Inside a welding robot's forearm joint, a 20 mm torch cable and three leads of 8, 8 and 5 mm pass through a reducer's hollow shaft that spins at up to 3000 rpm, while the cables turn only with the slow output. Keep them off that shaft. From the output face as datum, the shaft's 36 mm bore and the pulley behind it end 78.5 mm back. The face itself has a 45.1 mm hole, and the shaft starts 1 mm behind it. In front, the forearm has a recess 52 mm across and 2 mm deep, then a 35 mm hole. The part must turn with the forearm and come out when the forearm is off. 120 a year.

A bare cable would rub on a bore moving at π x 0.036 x 50 = 5.7 m/s, so it needs a sleeve that turns with the output. PA6 is smooth and does the cables no harm if they slide. At 120 a year it is turned from thick tube; a mould would not pay.

The tube is 34 mm outside, which leaves 1 mm all round to the shaft, and 31 mm inside for the four cables. It is 82 mm long and so stands 3.5 mm out behind the pulley.

A collar 51.8 mm across and 2 mm thick fills the forearm's recess. The forearm traps it against the output face, without screws. Both mouths of the bore are chamfered, so that no edge cuts a cable as it is drawn through.

The model, in FreeCAD:

```python
"""Cable liner."""

import FreeCAD as App
import Part
from FreeCAD import Vector


def turned(*profile):
    """A solid of revolution about z, from (radius, z) corners."""
    points = [Vector(r, 0, z) for r, z in profile]
    face = Part.Face(Part.makePolygon(points + points[:1]))
    return face.revolve(Vector(0, 0, 0), Vector(0, 0, 1), 360)


J4_LINER = dict(d=34, bore=31, collar=52, collar_h=2, length=82)


def liner_profile(d, bore, collar, collar_h, length):
    bore, collar = bore / 2, collar / 2 - 0.1
    return (
        (bore + 1, collar_h),
        (collar, collar_h),
        (collar, 0),
        (d / 2, 0),
        (d / 2, -length),
        (bore + 0.8, -length),
        (bore, 0.8 - length),
        (bore, collar_h - 1),
    )


result = turned(*liner_profile(**J4_LINER))
Part.show(result)
```
